When a breaker trips, this latch drops the foot of the toggle that holds the contacts closed. 1,000 a year.

It swings on a 15.94 mm axle. From there, latched:

- toggle foot pin, 10 mm: 44.1 rearward, 23.5 up, between links 8.24 apart
- 7 mm pin with a 16 mm roller on each side of the latch: 23.7 forward, 67.4 up
- trip shaft, on whose 25 mm collar the rollers bear: 15 forward, 86 up
- release shaft, 12 mm: 15 forward, 34 up
- camshaft collar, 26 mm: 40 rearward, 33 down
- two reset springs, one each side, up to 57 N each: 19 forward, 12 up

Once the trip shaft turns, the latch falls 27° and must stop on the camshaft collar. To reset, it needs about 1.5° beyond the latched position, limited by the release shaft. At a fault's peak we estimate 4.6 kN on the rollers and 6.9 kN at the foot, to be tested. Greased, indoors.

Links and rollers sit on both faces of the latch, so it is a single flat plate between them: 7.94 mm thick in the 8.24 mm gap.

The arm up to the rollers sets the material. It has to pass the release shaft, which leaves a neck 17 to 18 mm wide. At the peak, 4.6 kN acts about 39 mm off that neck and bends it with 420 MPa. S355 would yield; I use 42CrMo4, cut, milled and hardened.

- The tip has a radius of 7 mm against the rollers' 8 mm, so the plate stays 1 mm off the trip shaft's collar and only the rollers touch it.
- The hollow round the release shaft has a radius of 7 mm. Its 1 mm of clearance allows the 1.5° for resetting, then the shaft stops the latch.
- A rounded heel below the toggle's foot meets the camshaft collar after 27°.
- A 4 mm hole, 22.5 mm from the axle, takes pressed studs for the springs.

The part in CadQuery (millimetres):

```python
"""Opening latch. It carries the toggle's foot and, at its tip, two rollers; its heel lands on the camshaft's collar."""

import math
import cadquery as cq


def polar(radius, angle):
    return cq.Vector(radius * math.cos(math.radians(angle)), radius * math.sin(math.radians(angle)))


def heading(way):
    return math.degrees(math.atan2(way.y, way.x))


CAM_T = 7.94
ZERO = cq.Vector(0, 0)
PIN_D = 10
EYE_R = 10
AXLE = cq.Vector(-90, 119)
CAMSHAFT = cq.Vector(-50, 86)
AXLE_D = 16
STUD_D = 4
LATCH_TURN = 27
TOGGLE_FOOT = AXLE + polar(50, 28)
COLLAR_D = 26
OPENING_STUD = AXLE + cq.Vector(-19, 12)
TRIP_SHAFT = cq.Vector(-105, 205)
RELEASE_SHAFT = cq.Vector(-105, 153)
TRIP_COLLAR_D = 25
TRIP_TOUCH = 245
LATCH_ROLLER = (7, 16, 7.8)
LATCH_PIN = TRIP_SHAFT + polar((TRIP_COLLAR_D + LATCH_ROLLER[1]) / 2, TRIP_TOUCH)


def belt(plane, *wheels):
    """The outline that runs anticlockwise round these (centre, radius); a negative radius is a hollow, 0 a corner."""
    wheels, runs = [(cq.Vector(centre), r) for centre, r in wheels], []
    for (a, ra), (b, rb) in zip(wheels, wheels[1:] + wheels[:1]):
        out = heading(b - a) - math.degrees(math.acos((ra - rb) / (b - a).Length))
        runs.append((a + polar(ra, out), b + polar(rb, out)))
    first = runs[0][0]
    outline = cq.Workplane(plane).moveTo(first.x, first.y)
    for (_, end), (onward, _) in zip(runs, runs[1:] + runs[:1]):
        outline = outline.lineTo(end.x, end.y)
        if (onward - end).Length > 1e-6:
            outline = outline.tangentArcPoint((onward.x, onward.y), relative=False)
    return outline.close()


def flat_piece(shape, thick, *holes):
    """Plate of that outline, from x = 0; holes are (diameter, centre, centre, ...)."""
    for d, *centres in holes:
        for centre in centres:
            shape = shape.moveTo(centre.x, centre.y).circle(d / 2)
    return shape.extrude(thick)


foot, stud = TOGGLE_FOOT - AXLE, OPENING_STUD - AXLE
heel = CAMSHAFT - AXLE + polar(COLLAR_D / 2 + 6, 85)
heel = polar(heel.Length, heading(heel) + LATCH_TURN)
shape = belt("YZ", (LATCH_PIN - AXLE, LATCH_ROLLER[1] / 2 - 1), (RELEASE_SHAFT - AXLE, -7), ((-13, 24), -5), (stud, 6), (ZERO, 15), (heel, 6), (foot, EYE_R - 0.5), ((19, 28), -9), ((-2, 46), 10))

result = flat_piece(shape, CAM_T, (AXLE_D, ZERO), (PIN_D, foot), (LATCH_ROLLER[0], LATCH_PIN - AXLE), (STUD_D, stud))
```
